- Keeps two guide pins from being drawn out of a fibre ferrule, and passes the ferrule's load to a wall behind it.
- Datum: centre of the ferrule's rear face, which is 7 wide and 3 high; mm.
- Pins: at 2.3 either side of centre. Each has a groove 0.4 in diameter and 0.4 long, starting at the rear face; the pin is 0.7 across elsewhere.
- Fibre ribbon: leaves the centre, 3.2 wide and 0.3 thick. It already has a ferrule on its far end, so nothing can be threaded over it.
- Wall: 0.34 behind the ferrule. An opening in it takes the pins' ends and the ribbon: about 6 wide, from 0.9 below centre to 1.9 above.
- Bay: 10.4 wide, from 3.85 below centre to 4.05 above.
- Load: 11.8 N rearward from the plug's spring.
- Dry air, up to 70 °C; 200,000 a year.

Only 0.34 is free behind the ferrule, so this is a flat plate: stainless 304 strip, 0.3 thick, blanked in one piece with no bends. It fits the 0.4 grooves with 0.1 of play.

Because the ribbon is closed at both ends, the plate must go on from the side. Its upper edge is open, and three slots run down from there. The middle one is 3.36 wide and clears the ribbon. The outer two are 0.45 wide and slip over the 0.4 necks of the pins, too narrow for the 0.7 pins to pull through.

The outline, 10 x 7.2, nearly fills the bay, so the plate can't slide off the pins once the bay is closed. It also spreads the ferrule's load over the wall. Corners are rounded by 0.5 outside and by 0.15 to 0.2 in the slots.

CAD program (CadQuery, mm):

```python
"""Pin keeper. Its forks lie in the guide pins' grooves, and it backs the ferrule."""

import cadquery as cq

GUIDE_PITCH = 4.6
GUIDE_NECK = 0.4
RIBBON_W = 3.2
KEEPER_T, KEEPER_W, KEEPER_H, FORK_W, FORK_L = 0.3, 10, 7.2, GUIDE_NECK + 0.05, 0.6
FORK_X = ((GUIDE_PITCH - FORK_W) / 2, (GUIDE_PITCH + FORK_W) / 2)
KEEPER_SIDE = [(RIBBON_W / 2 + 0.08, -0.45, 0.2), (RIBBON_W / 2 + 0.08, FORK_L, 0.15), (FORK_X[0], FORK_L, 0.15), (FORK_X[0], -FORK_W / 2, 0.2),
               (FORK_X[1], -FORK_W / 2, 0.2), (FORK_X[1], KEEPER_H / 2, 0.5), (KEEPER_W / 2, KEEPER_H / 2, 0.5), (KEEPER_W / 2, -KEEPER_H / 2, 0.5)]


def both_sides(side):
    return side + [(-u, v, radius) for u, v, radius in reversed(side)]


corners = both_sides(KEEPER_SIDE)
keeper = cq.Workplane("XY").polyline([c[:2] for c in corners]).close().extrude(KEEPER_T)
for u, v, radius in corners:
    keeper = keeper.edges("|Z").edges(cq.selectors.NearestToPointSelector((u, v, KEEPER_T / 2))).fillet(radius)

result = keeper
```
